- Guides one end of a linear motor's shaft, without lubrication.
- Shaft: 30 mm, ground stainless steel; slides at up to 8.23 m/s and may also turn.
- Depths from the motor's end face: a counterbore 34.8 mm in diameter from 1 to 2.5 mm, then a 31.8 mm bore that runs on through the motor.
- A screwed ring with a 32.5 mm opening covers the counterbore.
- The shaft must not touch the 31.8 mm bore.
- Side load: 630 N when someone leans on the shaft; otherwise little more than its weight.
- The bush should drain static charge from the shaft. The counterbore is in earthed stainless steel at the motor's rear end and in phenolic laminate at the front; from 4 mm deep the bore is laminate at both.
- It wears, and is changed from outside.
- Water jets; about 100 °C. 600 a year.

Dry sliding at this speed calls for PTFE. A carbon-filled grade wears more slowly and conducts enough to drain the shaft's charge. The rear bush does that, as the front one sits in laminate. I turn it from tube and cut bore and outside in one chucking, so they run true to each other.

The bore is 30.1 mm, 0.1 more than the shaft. The sleeve is 31.74 mm, a slip fit that pulls out by hand. The 0.82 mm wall between them keeps the shaft off the motor's bore.

The length is 20 mm. At 630 N the pressure is 630 / (30 × 19.2) = 1.1 MPa, which suits filled PTFE for a short load.

A flange, 34.6 mm across and 1.5 thick, fills the counterbore's depth. The cover ring holds it there, so the bush needs no glue. PTFE grows more with heat than its seat. From 20 to 100 °C the sleeve grows by about 31.74 × 0.0001 × 80 = 0.25 mm and the seat by 0.05 mm, so once the 0.06 mm of slip is used up, a closed sleeve would be squeezed by 0.14 mm. PTFE creeps under that, and the bore could cool to 30.1 − 0.14 = 29.96 mm, which grips the shaft. So the bush has a slit 1 mm wide along its whole length, flange included, which takes up the π × 0.14 = 0.44 mm of growth round it. The slit is cut last, after the turning. The running play must be tested hot, and again once the bush has cooled.

CAD program (build123d, mm):

```python
"""Bush. The flange's outer face at z = 0."""

from build123d import *

SLIP = 0.06  # play of the sleeve in its bore, on the diameter
EDGE, BREAK = 0.5, 0.3  # lead-in chamfer; the same on thin walls
BORE_D = 31.8
BUSH_ID, BUSH_L = 30.1, 20
FLANGE_D = 34.6
FLANGE_T = 1.5
SLIT_W = 1  # room for the 0.44 that the sleeve grows round its seat at 100 C


def half_section(profile):
    """The face to revolve about z, from (diameter, z) corners."""
    with BuildSketch(Plane.XZ) as section:
        with BuildLine():
            Polyline([(d / 2, z) for d, z in profile], close=True)
        make_face()
    return section.sketch


sleeve = BORE_D - SLIP
with BuildPart() as bush:
    revolve(half_section([(BUSH_ID + 2 * EDGE, 0), (FLANGE_D, 0), (FLANGE_D, -FLANGE_T), (sleeve, -FLANGE_T), (sleeve, BREAK - BUSH_L),
                          (sleeve - 2 * BREAK, -BUSH_L), (BUSH_ID + 2 * BREAK, -BUSH_L), (BUSH_ID, BREAK - BUSH_L), (BUSH_ID, -EDGE)]), Axis.Z)
    Box(FLANGE_D, SLIT_W, BUSH_L, align=(Align.MIN, Align.CENTER, Align.MAX), mode=Mode.SUBTRACT)  # through one side only

result = bush.part
```
